This block stands at the left end of a syringe pump's deck. It holds the lead screw's thrust bearings and the ends of two guide rods, and houses the screw's belt pulley.

Datum: the deck, the screw's axis, and the block's right face, where the screw enters. The axis is 11.5 mm up. The screw is 8 mm; its thrust washer, 12 mm across and 1.2 thick, turns with the bearings' inner rings, 0.3 to 1.5 mm inside the right face. The bearing pair is 17 mm outside and 12 long, with an outer-ring shim chosen from 0.1 to 0.4 mm thick; a 34 × 18 × 3 mm retainer clamps it from the left by M3 screws at ±12.5 and ±4.5 mm. The rods, 5.96 mm, sit at ±53 mm, 25.5 up, each drawn in by an M3 screw from the left. The pulley is 33.4 mm across and lies 17 to 31 mm left of the right face; its belt drops through the deck. A 2 mm cover, 85.4 × 31.9 mm, closes the left side with M3 screws at ±37 mm, 16 up.

M4 screws come from below, 9 and 25 mm in, at ±44; 3 mm dowels, 7 in, at ±35. The case ends 36.7 mm left of the right face. Thrust is 334 N, 500 at stall, both ways. Build: 500 a year.

Bearings and rods must stay parallel, so one solid piece holds them all. I mill it from 6061-T6, 33.5 × 125 × 34 mm, in three set-ups, then tumble and anodise it black.

From the left I cut a pulley room 60 mm wide and 31 high, open at the bottom for the belt. It leaves a 13.55 mm wall for the bearings. Their 17 mm seat is 12.05 deep, so over a full 12 mm pair a 0.1 mm shim stands 0.05 mm proud; a narrower pair gets a thicker shim, and the retainer really clamps the outer rings. The remaining 1.5 mm shoulder takes thrust the other way: 500 N over π × 17 × 1.5 = 80 mm² is 6 MPa in shear.

The rods enter 6 mm seats, 14 mm deep with flat floors, which set their position when the end screws pull. Those screws' heads are sunk 6.5 mm into the left face.

A 2 mm rebate lets the cover lie flush. Blind M4 threads and dowel holes underneath keep the top unbroken.

CAD program (CadQuery, mm):

```python
"""Drive block. The origin is on the deck, on the face that the screw enters."""

from math import radians, tan
import cadquery as cq

CLEAR_3 = 3.4
DEPTH = 125
SCREW_Z = 11.5
ROD_Y = 53
ROD_Z = 25.5
ROD_BORE = 6
ROD_SEAT = 14
ROD_HEAD = (6, 6.5)
MOUTH = 0.3
DOWEL_SEAT = 7.5
PIN_HOLE = 2.98
MOUNT_Y, MOUNT_DEEP, SMALL_THREAD = 44, 10.5, 7.5
DRIVE_L = 33.5
DRIVE_H = 34
DRIVE_EDGE = 1
BEARING = (6, 17, 6)
SHOULDER = 1.5
SHOULDER_D = 14
SHIM, NIP = (14, 17, 0.1), 0.05  # the shim under the retainer is chosen to stand this far proud, so that the outer rings are clamped
PAIR_L = 2 * BEARING[2]
BEARING_SEAT = PAIR_L + SHIM[2] - NIP
ROOM_X, ROOM_W, ROOM_H, ROOM_R = -SHOULDER - BEARING_SEAT, 60, 31, 5.5  # pulley room; the belt passes over the pulley's flange in it
LID_W = 86
LID_H = 32.5
LID_T = 2
LID_SCREWS = [(-37, 16), (37, 16)]
RETAINER_SCREWS = [(i * 12.5, j * 4.5) for i in (-1, 1) for j in (-1, 1)]
DRIVE_MOUNTS = [(x, j * MOUNT_Y) for x in (-9, -25) for j in (-1, 1)]
DRIVE_DOWELS = [(-7, -35), (-7, 35)]
PITCH = {2.5: 0.45, 3: 0.5, 4: 0.7, 5: 0.8, 6: 1, 8: 1.25}
BOTTOM = (0, 0, -1)
LEFT = (-1, 0, 0)
RIGHT = (1, 0, 0)
SIDES = (-1, 1)


def holes(body, spots, way, d, depth, point=False, mouth=0):
    """Holes from spots on a face that looks toward way, with the drill's point and a lead-in."""
    inward = cq.Vector(way) * -1
    for spot in spots:
        at = cq.Vector(spot)
        body = body.cut(cq.Solid.makeCylinder(d / 2, depth, at, inward))
        if mouth:
            body = body.cut(cq.Solid.makeCone(d / 2 + mouth, d / 2, mouth, at, inward))
        if point:
            tip = d / 2 / tan(radians(70))
            body = body.cut(cq.Solid.makeCone(d / 2, 0, tip, at + inward * depth, inward))
    return body


def tapped(body, spots, way, d, depth):
    """Blind threads, drilled two pitches deeper."""
    body = holes(body, spots, way, d - PITCH[d], depth + 2 * PITCH[d], point=True)
    return holes(body, spots, way, d, depth)


block = (
    cq.Workplane("XY", origin=(-DRIVE_L, 0, 0))
    .box(DRIVE_L, DEPTH, DRIVE_H, centered=(False, True, False))
    .edges("|X and >Z")
    .chamfer(DRIVE_EDGE)
)
for w, h, x in ((ROOM_W, ROOM_H, ROOM_X), (LID_W, LID_H, LID_T - DRIVE_L)):  # pulley room and its lid's rebate
    block = block.cut(
        cq.Workplane("XY", origin=(-DRIVE_L, 0, 0))
        .box(DRIVE_L + x, w, 2 * h, centered=(False, True, True))
        .edges("|X")
        .fillet(ROOM_R)
    )
block = holes(block, [(0, 0, SCREW_Z)], RIGHT, SHOULDER_D, SHOULDER)
block = holes(block, [(ROOM_X, 0, SCREW_Z)], LEFT, BEARING[1], BEARING_SEAT, mouth=MOUTH)
block = holes(block, [(0, s * ROD_Y, ROD_Z) for s in SIDES], RIGHT, ROD_BORE, ROD_SEAT, mouth=MOUTH)
block = holes(block, [(-DRIVE_L, s * ROD_Y, ROD_Z) for s in SIDES], LEFT, CLEAR_3, DRIVE_L - ROD_SEAT)
block = holes(block, [(-DRIVE_L, s * ROD_Y, ROD_Z) for s in SIDES], LEFT, *ROD_HEAD)
block = tapped(block, [(ROOM_X, y, SCREW_Z + z) for y, z in RETAINER_SCREWS], LEFT, 3, SMALL_THREAD)
block = tapped(block, [(LID_T - DRIVE_L, y, z) for y, z in LID_SCREWS], LEFT, 3, SMALL_THREAD)
block = tapped(block, DRIVE_MOUNTS, BOTTOM, 4, MOUNT_DEEP)
block = holes(block, DRIVE_DOWELS, BOTTOM, PIN_HOLE, DOWEL_SEAT + 0.5, point=True, mouth=MOUTH)

result = block
```
